Design the shaft that passes torque from a gear to the belt pulley of a window cleaning robot's track. Positions are in mm along its axis, from the gearbox's mounting face.

- Bushes: 4 mm bore, 4 long, with inner faces at -17.6 and +21.9. They are held only by being pressed into plastic and must not creep inward.
- Gear: 7 wide, from -10 to -3, put on from the + end. Its bore is 6.06 across with two flats 4.72 apart.
- Pulley: hub from -2.8 to +21.7, bore 6.03 with flats 4.63 apart.
- Torque: 0.5 N m in steady work, 1.2 N m at peak.
- Side loads at peak: 100 N from the gear; at +12, 60 N from the belt's pull and, at right angles to it, 60 N from the glass.
- Speed: 74 rpm, both ways.
- Splashes of water and cleaner reach the pulley's end.
- Yearly number: 400,000.

The bores ask for a 6 mm shaft with two flats, so I start from bright 6 mm bar and leave its outside as it is. Stainless 303 stands the splashes and cuts well.

A journal of 3.96 mm, 3.8 long, is turned on each end. The shoulders beside them lie 39.1 apart, 0.2 clear of each bush, so they keep the bushes in their seats.

The flats are 4.6 apart and milled from -10 to the far shoulder. They drive gear and pulley alike, and the full round that remains behind -10 stops the gear.

At peak I count only a 4.6 mm core. Torsion is 16 x 1,200 / (π x 4.6³) = 63 MPa. Bending is greatest at the gear, about 1,150 N mm or 120 MPa. Together that is under 165 MPa, below the steel's yield of about 240. All ends and shoulders are bevelled by 0.3 to lead into bushes and bores.

CAD program (FreeCAD, mm):

```python
"""Drive axle."""

import FreeCAD as App
import Part
from FreeCAD import Vector

GEAR_IN = -10
AXLE_D, AXLE_FLAT, AXLE_SPAN = 6, 2.3, (-17.4, 21.7)
JOURNAL_D = 3.96
JOURNAL_L = 3.8


def turned(profile):
    """Revolves a profile of (radius, z) points about z."""
    points = [Vector(x, 0, z) for x, z in profile]
    face = Part.Face(Part.makePolygon(points + points[:1]))
    return face.revolve(Vector(0, 0, 0), Vector(0, 0, 1), 360)


def both_ends(shape):
    return [shape, shape.rotated(Vector(0, 0, 0), Vector(0, 0, 1), 180)]


r, j, reach, (a, b) = AXLE_D / 2, JOURNAL_D / 2, JOURNAL_L, AXLE_SPAN
axle = turned([(0, a - reach), (j - 0.3, a - reach), (j, a - reach + 0.3), (j, a), (r - 0.3, a), (r, a + 0.3), (r, b - 0.3), (r - 0.3, b),
               (j, b), (j, b + reach - 0.3), (j - 0.3, b + reach), (0, b + reach)])
flat = Part.makeBox(2 * r, AXLE_D - AXLE_FLAT, b - GEAR_IN, Vector(-r, AXLE_FLAT, GEAR_IN))
axle = axle.cut(both_ends(flat)).removeSplitter()

result = axle
Part.show(result)
```
